A welded steel post, a 70 × 40 × 3 mm tube, holds up the top rollers of a robot's track on a slider in its open top, and needs reinforcing plates on its 70 mm faces: two at the mouth and one lower down, on the outer face. Measured down from the mouth, a 40 mm wide block for a jack screw stands against one 40 mm face from 4 to 24, and two 6 mm thick arms lie against both 40 mm faces from 64 to 117, ending flush with the outer face; the plates must join block and arms to the post. The slider presses sideways on the mouth with up to 0.9 kN and the jack pushes the block down with 1.1 kN, outdoors and wet; 180 plates are needed a year.

Three places with one plate keeps the weldment simple, so I look for an outline that serves them all.

The width is 82 mm: the tube's 70 plus 6 at each end. Low down, those ends cover the ends of both arms and close them into a box round the post. At the mouth, the same 6 mm laps the side of the jack block, so its load goes into the faces of the post as well as into the one wall behind it.

The height is 53 mm, equal to the arms. At the mouth that covers the whole jack block with room for weld above and below it.

Strength asks little: half of 0.9 kN on a 53 × 6 mm section is 1.4 MPa. The 6 mm matches the arms for welding and turns the tube's 3 mm wall into 9 at the mouth. The plate is laser cut from 304, with 1 mm corners, and tumbled.

The part in CadQuery (millimetres):

```python
"""Post plate. Closes the arms round the post, and stiffens the post's mouth."""

import cadquery as cq

PLATE_T = 6
POST_SIZE = (70, 40)
ARM_H = 53

result = (
    cq.Workplane("XY")
    .box(POST_SIZE[0] + 2 * PLATE_T, ARM_H, PLATE_T, centered=(True, False, False))
    .edges("|Z")
    .fillet(1)
)
```
